The jaws of a keyed drill chuck are moved by a toothed nut that goes on in two halves. This is the half on the side of the first jaw; 6,000 are needed.

Datum: where the jaws' axes meet, z to the rear. The chuck body is 31 mm across, with a groove 22 mm at the root from z = 39 to 48. Three jaws, inclined 15°, show their teeth in that groove: crests 1.5 mm outside the jaw's axis, 0.9 mm high, gaps 1.5 mm and teeth 1.0 mm wide, moving 2.5 mm along z per turn. The teeth of all three lie on one right-hand thread; in the shut chuck the first jaw has the middle of a tooth at z = 41. A sleeve with a 39 mm bore is pressed over the halves from z = 38.5 back and holds them together. The key's pilot stands in the body at z = 27.5, and its bevel teeth need 28 teeth round the full nut.

The grip must not slacken by itself. Grit and little oil.

Teeth on a slanting face and a half-round shape press well from powder, so the blank is sintered steel. The thread cannot be pressed; it is milled afterwards, and the part is hardened against the key and the jaws.

The inner rib fills the groove from z = 39.1 to 47.9, with 0.1 mm of play at each end, and takes the thrust. On both sides of it the bore of 31.15 mm runs on the body, so the nut is guided over 18 mm of length and can't tilt much.

The thread follows the jaws' 15° cone. Its groove is 1.25 mm wide for the 1.0 mm teeth, which leaves a 1.25 mm rib in their 1.5 mm gaps. A lead of 2.5 mm on a diameter of 25 is an angle of 1.8°, far below the friction angle, so the grip holds.

The seat is 39.06 mm, a 0.06 mm press in the sleeve. The split falls in the middle of a tooth gap and leaves 14 whole teeth.

The part in CadQuery (millimetres):

```python
"""Nut half A."""

import cadquery as cq
from math import cos, radians, sin

TIGHT = 0.06  # interference of a press fit between made metal pieces
JAW_ANGLE = 15
LEAD, THREAD_W, THREAD_Z = 2.5, 1.25, 41  # the nut's conical square thread
CREST = 1.5
TOOTH_H = 0.9
BODY_D = 31
GROOVE_Z = (39, 48)
NUT_D, NUT_Z, NUT_TEETH = 39, (33.2, 51.5), 28
NUT_GAP = [(BODY_D / 2, 34.9), (20.4, 36.5)]  # root line of the key teeth; it ends in a flat
SLEEVE_D = 42
SLEEVE_Z = (38.5, 70.5)
SIN, COS = sin(radians(JAW_ANGLE)), cos(radians(JAW_ANGLE))


def polar(r, angle):
    return r * cos(radians(angle)), r * sin(radians(angle))


def cone_d(z, out):
    """The diameter at z of the cone that lies so far outside the jaws' axes."""
    return 2 * (z * SIN + out) / COS


THREAD_ROOT, THREAD_MINOR = CREST + 0.3, CREST - TOOTH_H + 0.25
NUT_SEAT = (GROOVE_Z[0] + 0.1, GROOVE_Z[1] - 0.1)
NUT_SKIRT, NUT_RIM = BODY_D + 0.15, SLEEVE_D - 0.4
NUT_BORE = [(NUT_SKIRT, NUT_Z[0]), (NUT_SKIRT, NUT_SEAT[0]), *[(cone_d(z, THREAD_MINOR), z) for z in NUT_SEAT], (NUT_SKIRT, NUT_SEAT[1]), (NUT_SKIRT, NUT_Z[1])]


def thread_root(angle):
    """Radius and z of the middle of the nut's right-hand thread, so many degrees on from THREAD_Z."""
    z = THREAD_Z + LEAD * angle / 360
    return cone_d(z, THREAD_ROOT) / 2, z


def thread_groove(angle):
    r, z = thread_root(angle)
    points = [cq.Vector(*polar(r - depth, angle), z + way * THREAD_W / 2) for depth, way in ((0, -1), (0, 1), (2, 1), (2, -1))]
    return cq.Wire.makePolygon(points, close=True)


def thread_turns():
    """The angles at which the thread crosses the middle of the half."""
    return [360 * n for n in range(-2, 5) if NUT_SEAT[0] - 1 < thread_root(360 * n)[1] < NUT_SEAT[1] + 1]


def nut_blank():
    """The half toward +x, without its thread; pressed in halves rather than broken in two"""
    (r0, z0), (r1, z1) = NUT_GAP
    seat = NUT_D + TIGHT

    # between two of the teeth that the key turns
    start = cq.Vector(r0 - (r1 - r0) / 10, 0, z0 - (z1 - z0) / 10)
    profile = cq.Wire.makePolygon(
        [start + cq.Vector(0, y, z) for y, z in ((-0.35, 0), (-2.25, -4), (2.25, -4), (0.35, 0))], close=True
    )
    gap = cq.Workplane(obj=cq.Solid.extrudeLinear(profile, [], cq.Vector(r1 - r0, 0, z1 - z0) * 1.3))
    gap = gap.cut(cq.Workplane("XY", origin=(r1, 0, z1)).box(20, 20, 20, centered=(True, True, False)))

    outside = [(BODY_D + 2, NUT_Z[0]), (NUT_RIM - 0.6, NUT_Z[0] + 1.5), (NUT_RIM, NUT_Z[0] + 1.5), (NUT_RIM, SLEEVE_Z[0]),
               (seat, SLEEVE_Z[0]), (seat, NUT_Z[1])]
    nut = (
        cq.Workplane("YZ")
        .polyline([(-d / 2, z) for d, z in outside + NUT_BORE[::-1]])
        .close()
        .revolve(180, (0, 0, 0), (0, 1, 0))
    )
    for k in range(NUT_TEETH):
        nut = nut.cut(gap.rotate((0, 0, 0), (0, 0, 1), 360 * k / NUT_TEETH))
    return nut


nut = nut_blank()
for middle in thread_turns():
    groove = cq.Solid.makeLoft([thread_groove(middle + a) for a in range(-96, 97, 16)])
    nut = nut.cut(cq.Workplane(obj=groove))

result = nut
```
